Baskets are lowered blind into a bath and must end up where the lifting hooks will find them again. Four guides in each tank, two at the front and two at the rear, do this. Dimensions start at the inside corner of tank floor and wall.

- The fold in that corner has an inside radius of 2.5 mm.
- A seated basket's tray has its side 70 mm from the wall and its underside 65 mm above the floor; the side is 50 mm high.
- The basket may arrive 20 mm too near the front or rear wall, and must settle within 5 mm.
- Basket with work: up to 40 kg, lowered slowly.
- Hot alkali or citric acid with ultrasound; no pockets that hold dirt.
- Nine tanks a line, twelve lines: 432 a year.

A plate on edge does this with the least metal in the bath. It is laser-cut from 2.5 mm 316 and welded along the floor and the wall, so it is held on two sides and needs no fold.

Its working edge stands 65 mm from the wall, which leaves the 5 mm allowed beside the tray. The edge runs straight up to 80 mm, so the lowest 15 mm of the seated tray faces it. Above that it slopes back 30 mm over a rise of 60 mm. A tray up to 35 mm off line therefore meets the slope and slides in, against the 20 mm expected.

The corner at floor and wall is cut off by 10 x 10 mm. This clears the tank's fold and leaves a passage, so liquid and dirt can drain past.

The part in build123d (millimetres):

```python
"""Seat guide. Four of them, each welded to floor and wall, keep a seated basket within SEAT_PLAY of the hooks' line.

The origin is on the tank's floor at the foot of the working edge, 65 mm from the wall; Y points to the wall, Z up."""

from build123d import *

TANK_D = 790
TANK_T = 2.5
FLOOR = 510
SEAT = 575
BASKET_D = 650


def prism(plane, points, length, mode=Mode.ADD, radius=0):
    """An outline on a plane, extruded along the plane's normal."""
    with BuildSketch(plane) as outline:
        Polygon(*points, align=None)
        if radius:
            fillet(outline.vertices(), radius)
    extrude(outline.sketch, length, dir=plane.z_dir, mode=mode)


SEAT_PLAY = 5

top, wall = SEAT - FLOOR + 75, (TANK_D - BASKET_D) / 2 - SEAT_PLAY
with BuildPart() as guide:
    prism(Plane.YZ.offset(-TANK_T / 2), [(0, 0), (wall - 10, 0), (wall, 10), (wall, top), (30, top), (0, top - 60)], TANK_T)

result = guide.part
```
